The carrying case of a 15 kg grinding attachment needs its front wall, 100 a year, for a workshop with oil and abrasive dust. It joins two end walls, each 18 mm thick and 168 mm high, whose outer faces stand 445 mm apart, and it holds the edge of a 9 mm plywood bottom whose underside lies 6 mm above the wall's lower edge and which reaches 7.5 mm into the wall, as it does into the end walls; its corners are cut off at 45 degrees, 16 mm along each edge. Two catches sit on the outside, each with two 2.9 x 16 mm screws through a 1.5 mm plate, 156 and 182 mm from the middle and 19 mm below the rim; the full case, 25 kg at most, hangs from a handle on one end wall, so about 25 x 9.81 / 2 = 123 N passes through this wall's corner.

The corner has to carry 123 N without brackets, so I cut finger joints in a solid beech board. Nineteen divisions of 8.84 mm give 18 glued flanks of 18 x 18 mm, about 5,800 mm², and the glue sees only 0.02 MPa. The end walls keep the finger at the rim. A nail driven down through a 1.7 mm pilot pins the top fingers together.

The board is 18 mm thick. The catch screws go 14.5 mm into it and stay hidden from the inside. The bottom's groove is 9.1 mm wide and 8 mm deep, which leaves 10 mm of wood outside it. It stops 3 mm beyond each inner corner, so it does not show at the joint.

Groove and fingers are routed, which needs no tool of its own at 100 a year. The outer upright edges are rounded to 3 mm, and varnish keeps oil out of the wood.

The model, in CadQuery:

```python
"""Front wall, lying on its inner face: X along from the middle, Y up from the lower edge, Z outward."""

import cadquery as cq

CASE_L, CASE_H, WALL, CASE_FINGERS, EDGE_R = 445, 168, 18, 19, 3
PANEL_T = 9
PANEL_Z = 6
GROOVE_DEPTH = 8
GROOVE_RUN = 3
WOOD_PLAY = 0.1
CATCH_X = 169
CATCH_SCREW_X = 13
CATCH_DROP = 19
PILOT, NAIL_PILOT = (2.1, 14), (1.7, 19)

CATCH_PILOTS = [(s * CATCH_X + x, -CATCH_DROP) for s in (1, -1) for x in (-CATCH_SCREW_X, CATCH_SCREW_X)]


def drill(d, depth):
    """A pointed drill that goes down from the origin."""
    return (
        cq.Workplane("XZ")
        .polyline([(0, 0), (d / 2, 0), (d / 2, -depth), (0, -depth - 0.3 * d)])
        .close()
        .revolve(360, (0, 0, 0), (0, 1, 0))
    )


def finger_gaps(height, fingers):
    """From and to of each gap of a finger joint."""
    pitch = height / fingers
    return [(height - (k + 1) * pitch - WOOD_PLAY / 2, height - k * pitch + WOOD_PLAY / 2) for k in range(0, fingers, 2)]


wall = (
    cq.Workplane("XY")
    .box(CASE_L, CASE_H, WALL, centered=(True, False, False))
    .edges("|Y and >Z")
    .fillet(EDGE_R)
)

for low, high in finger_gaps(CASE_H, CASE_FINGERS):
    gaps = (
        cq.Workplane("XY")
        .pushPoints([(side * CASE_L / 2, (low + high) / 2) for side in (1, -1)])
        .rect(2 * WALL, high - low)
        .extrude(WALL)
    )
    wall = wall.cut(gaps)

groove = (
    cq.Workplane("XY")
    .center(0, PANEL_Z + PANEL_T / 2)
    .rect(CASE_L - 2 * (WALL - GROOVE_RUN), PANEL_T + WOOD_PLAY)
    .extrude(GROOVE_DEPTH)
    .edges("|Z")
    .fillet(GROOVE_RUN)
)
wall = wall.cut(groove)

for x, y in CATCH_PILOTS:
    wall = wall.cut(drill(*PILOT).translate((x, CASE_H + y, WALL)))

nail_drill = drill(*NAIL_PILOT).rotate((0, 0, 0), (1, 0, 0), -90)
for side in (1, -1):
    wall = wall.cut(nail_drill.translate((side * (CASE_L - WALL) / 2, CASE_H, WALL / 2)))

result = wall
```
